- Carries a gas spring's push from the edge of a tipping hood's floor to the hood's main tube.
- Datum: y from the robot's middle, z from the ground, hood shut.
- Main tube: steel, 25 mm square, outer face at y = 177, standing on the hood's floor.
- Hood floor: 2 mm steel sheet, top at z = 590.
- The spring's lug hangs under that sheet from y = 332 to 344; the spring itself acts at y = 354.
- Worst load: 1.3 kN upward, the spring's own push included, with the hood locked open over a full waste tank. In daily use about 400 N.
- Dry side of the machine, but drips are possible.
- 400 pieces a year, one for each side.

The thin floor would fold under a push at its edge, so a beam has to lie over the lug and reach the main tube. It runs from y = 177 to 344, which makes it 167 mm long and ends it level with the lug's outer face.

If it took the whole load alone, 1.3 kN at 177 mm would bend it with 230 N m. Square tube of 25 x 25 x 2 mm has a modulus of 1,228 mm³ with its rounded corners, so that is 187 MPa, under S235's 235. The daily 400 N gives 58 MPa. The sheet welded beneath it takes a share as well.

The size matches the main tube, so the end butts squarely on its side and can be welded on its three open sides. A straight saw cut at each end is all the work. It has no holes, and is powder coated with the hood's frame after welding.

The model, in CadQuery:

```python
"""Outrigger, drawn upright: its +z points outward from the robot's middle, z = 0 is the end on the main tube (y = 177), and its axis lies 12.5 over the hood's floor."""

import cadquery as cq

HINGE_Y = 190
LUG_T = 8
TUBE, TUBE_WALL = 25, 2  # the small square tube
STRUT_LUG_Y = 344
HOOD_TUBE_Y = HINGE_Y - 1.5 * LUG_T - 1 - TUBE / 2
size = TUBE
wall = TUBE_WALL
length = STRUT_LUG_Y - HOOD_TUBE_Y - TUBE / 2

bore = (
    cq.Workplane("XY")
    .rect(size - 2 * wall, size - 2 * wall)
    .extrude(length)
    .edges("|Z")
    .fillet(0.5 * wall)
)
tube = (
    cq.Workplane("XY")
    .rect(size, size)
    .extrude(length)
    .edges("|Z")
    .fillet(1.5 * wall)
    .cut(bore)
)

result = tube
```
